A belt drive on the side of the mower's head sits inside a sheet wall that is still open on its outer side. Close it, keeping branches and hands out and letting heat escape: the belt loses a few hundred watts.

Work from the rotor's axis along the line to the second pulley's axis, 380 away. The wall's outside follows a radius of 82 round both axes, with straight runs between. Its edge stands 98 off the head's side plate. Both pulleys are 112 across, and their rims end 93 off the plate. The guard is fixed by four M8 socket screws, heads 13 across, down at the side plate, at 45 and 335 along and 68 to each side. A hex key must reach them from outside. This is the widest point of the machine, so every millimetre counts. 200 a year.

Since width is tight, the lid is a flat 2 mm sheet of DC01 with nothing standing proud but the flat heads of four plugs, laser cut and welded onto the wall's edge. It follows the wall's outline, 544 long and 164 wide, so the joint is a plain outside corner. Wall and lid come off together.

Four holes of 22 lie over the fixing screws. They pass the 13 mm heads as well as the key, so the screws can be taken right out. Each leaves only 3 mm of sheet to the edge, which the wall backs up. Left open, they would let a finger reach the running belt: its edge is about 11 under the lid's face, and ISO 13857 asks for 120 at a round hole of this size. So each hole is closed with a push-in plug that only a tool gets out, its flat head at most 26 across and 2 proud, and its body at most 6 deep behind the sheet, to stay clear of the belt. Its catches must stand out less than 1 past the hole's edge, where the wall begins. The plugs come out for the key, and go back in before the belt runs. The heads cost those 2 mm of width.

Sixty-eight vents of 8 are spread in slanting rows, thirty-four in each half. The pattern looks the same turned by half a turn. The rims run only about 5 behind the sheet, which is 7 from its outer face, and ISO 13857 asks for 20 at round holes of 10: vents of that size would let a finger touch the rims. At 8, a distance of 5 is enough. It takes 68 of them to give the open area of 24 vents of 10 and the four holes of 22: 38 stand in for the larger vents, and 30 make up for the four holes, which let no heat out once they are plugged. Fingertip reach through the vents still has to be tested before the hole size is final.

CAD program (build123d, mm):

```python
"""Guard lid. Y runs from the rotor's axis to the second pulley's; x = 0 is the wall's edge, 98 off the side plate, and x points outward."""

from build123d import *

SHEET = 2
ARM_L = 380
GUARD_R = 82
GUARD_ACCESS_D = 22  # each closed with a push-in plug
GUARD_SCREWS = [(s, n) for s in (45, ARM_L - 45) for n in (68, -68)]
VENT_D, VENT_PITCH, VENT_ROW, VENT_ROWS = 8, 21.5, 20.5, ((2, 32, 7), (1, 17, 7), (0, 2, 7), (-1, 29, 7), (-2, 56, 6))  # no larger than 8: the rims run 7 under the lid's face


def holes(d, *places):
    """Round holes in the open sketch."""
    with Locations(*places):
        Circle(d / 2, mode=Mode.SUBTRACT)


vents = [(first + k * VENT_PITCH, row * VENT_ROW) for row, first, count in VENT_ROWS for k in range(count)]
with BuildPart() as part:
    with BuildSketch(Plane.YZ):
        SlotCenterPoint((ARM_L / 2, 0), (0, 0), 2 * GUARD_R)
        holes(GUARD_ACCESS_D, *GUARD_SCREWS)
        holes(VENT_D, *vents, *[(ARM_L - s, -n) for s, n in vents])
    extrude(amount=SHEET)

result = part.part
```
